- A clamp screw on a drum mixer is turned by a sliding bar. This part ends the bar: it is the larger grip for the hand, and it keeps the bar from sliding out of the screw.
- The bar is 6 mm across. It ends in a square shoulder and a knurled pin, 5.03 mm across and 5 mm long.
- The screw's head has a 6.2 mm hole for the bar. This part goes on last, after the bar has been passed through.
- With the bar slid right out, the hand pushes 67 mm from the screw's axis. The most it should give is 10 N·m, so about 150 N.
- Hands are wet and often gloved.
- 1,000 a year.

The hand pushes here with up to 10/0.067 = 150 N, from any side, so the part is a plain ball of 15 mm without edges. It is turned from free-cutting steel bar and zinc plated for the wet stations.

A flat, 6.8 mm from the ball's centre, takes the bar's shoulder. It is 6.3 mm across, just wider than the 6 mm bar. The ball is far too big for the 6.2 mm hole in the screw, so the bar can't slip out.

The ball is pressed on the knurled pin, which needs no thread or cross pin. The hole is reamed to 5 mm, 0.03 mm under the pin. It is 5.5 mm deep for a 5 mm pin, so the shoulder seats before the pin reaches the end. The drill goes 0.7 mm deeper than the reamer, and a small countersink starts the pin straight.

The model, in build123d:

```python
"""Handle ball."""

from build123d import *

HANDLE_BALL_D = 15
HANDLE_BALL_FACE = 6.8
HANDLE_PIN_D, HANDLE_PIN_L = 5, 5
HANDLE_SEAT = (HANDLE_PIN_D, HANDLE_PIN_L + 0.5, 4.8, HANDLE_PIN_L + 1.2)  # reamer, its depth, drill, its depth
DOWN = (Align.CENTER, Align.CENTER, Align.MAX)


def outline(points, plane=Plane.XZ):
    """A face through (u, v) or (u, v, corner radius); on XZ it is a half section to revolve about Z."""
    face = Face(Wire.make_polygon([p[:2] for p in points]))
    for u, v, r in (p for p in points if len(p) == 3):
        face = face.fillet_2d(r, [face.vertices().sort_by_distance((u, v, 0))[0]])
    return plane * (face if face.normal_at().Z > 0 else -face)


def blind_hole(d, depth, core=None, core_depth=None, lead_in=0):
    """A drilled hole down from z = 0 with its point; with core, a thread or reamed length of d and the drilled hole below it."""
    r, end = (core or d) / 2, core_depth or depth
    mouth = [(d / 2 + lead_in, 0)] if lead_in else []
    steps = [(d / 2, -depth), (r, -depth)] if core else []
    return Solid.revolve(outline([(0, 0), *mouth, (d / 2, -lead_in), *steps, (r, -end), (0, -end - 0.6 * r)]), 360, Axis.Z)


d = HANDLE_BALL_D
face = HANDLE_BALL_FACE

with BuildPart() as ball:
    Sphere(d / 2)
    split(bisect_by=Plane.XY.offset(-face))
    with Locations(Pos(0, 0, -face) * Rot(180, 0, 0)):
        add(blind_hole(*HANDLE_SEAT), mode=Mode.SUBTRACT)
        Cone(0, HANDLE_PIN_D / 2 + 0.25, HANDLE_PIN_D / 2 + 0.25, align=DOWN, mode=Mode.SUBTRACT)

result = ball.part
```
